A folded cover of 1.5 mm sheet sits over the top of our carrier's left leg. Its outer end is open, and you are to close it.

Coordinates are fore-aft from the leg's centre line (rear positive) and up from the top frame. The cover's profile runs from (-158, 0) to (-85, 160), (-15, 160), (85, 80) and (85, 0).

Two things stand in the way at the bottom: a bearing housing, 130 mm wide with 10 mm corner radii, centred at 0 and reaching up to 44.5; and a tube, 22.2 mm in diameter, centred at (-100, 11). The cover is lifted off upward for service, past both.

The closure also carries a hand lever, whose base has two M6 threads at (37, 65) and (73, 65), and a welded stop pin at (-104, 49). Allow 100 N on the lever's 160 mm handle. Outdoor use, 60 a year.

The closure is a flat plate, laser-cut from S235 and welded to the cover's edge. The cover's own 1.5 mm sheet would flex under the lever, where 100 N on 160 mm makes 16 N m, so the plate is 3.04 mm thick.

Its outline follows the cover's profile, with 4 mm radii at the upper corners. Both obstacles are cleared by notches open at the bottom, because the cover has to lift straight off. The one for the housing is 136 mm wide and 47.5 mm high, which leaves 3 mm all round. The one for the tube is 26 mm wide and 25 mm high, about 2 mm clear on each side. Their upper corners have 10 mm radii, so no sharp corner starts a crack.

Two 6.6 mm holes take the lever's M6 screws from behind. They keep 14 mm of plate above the housing notch. The stop pin needs no hole; it is welded on the face.

CAD program (CadQuery, mm):

```python
"""Guard side. Notched for the bearing housing and the clutch tube; it carries the clutch lever's stop and the lever that opens the jaws."""

import cadquery as cq

T1 = 1.52
T3 = 3.04
TUBE = 31.75
CLEAR = {5: 5.5, 6: 6.6, 8: 9, 10: 11}
TOP = 920
LEG_W = 152.4
REAR_Y = LEG_W / 2 + TUBE / 2
AXLE_Z, CHAIN_CENTRES = 300, 614.5
SHAFT_Z = AXLE_Z + CHAIN_CENTRES
HOUSING_H = 100
HOUSING_W = 130
CLUTCH_Y = -100
COVER_BACK = 85
COVER_FOOT = [(COVER_BACK, TOP + T1 / 2), (REAR_Y + 15, TOP + T1 / 2)]
GUARD = [(-186, TOP + T1 / 2), (-158, TOP + T1 / 2), (-85, 1080), (-15, 1080), (COVER_BACK, 1000), *COVER_FOOT]
RELEASE_LEVER = (55, 985)
LEVER_BOLTS = (-18, 18)


half, high = HOUSING_W / 2 + 3, SHAFT_Z + HOUSING_H / 2 + 3 - TOP
notches = [(half, 0), (half, high, 10), (-half, high, 10), (-half, 0), (CLUTCH_Y + 13, 0), (CLUTCH_Y + 13, 25, 10), (CLUTCH_Y - 13, 25, 10), (CLUTCH_Y - 13, 0)]
corners = [(GUARD[1][0], 0), *[(y, z - TOP, 4) for y, z in GUARD[2:5]], (COVER_BACK, 0), *notches]

result = (
    cq.Workplane("YZ")
    .polyline([c[:2] for c in corners])
    .close()
    .pushPoints([(RELEASE_LEVER[0] + y, RELEASE_LEVER[1] - TOP) for y in LEVER_BOLTS])
    .circle(CLEAR[6] / 2)
    .extrude(T3 / 2, both=True)
)

# a third number at a corner is its radius
for c in corners:
    if len(c) > 2:
        result = result.edges(cq.selectors.NearestToPointSelector((0, c[0], c[1]))).fillet(c[2])
```
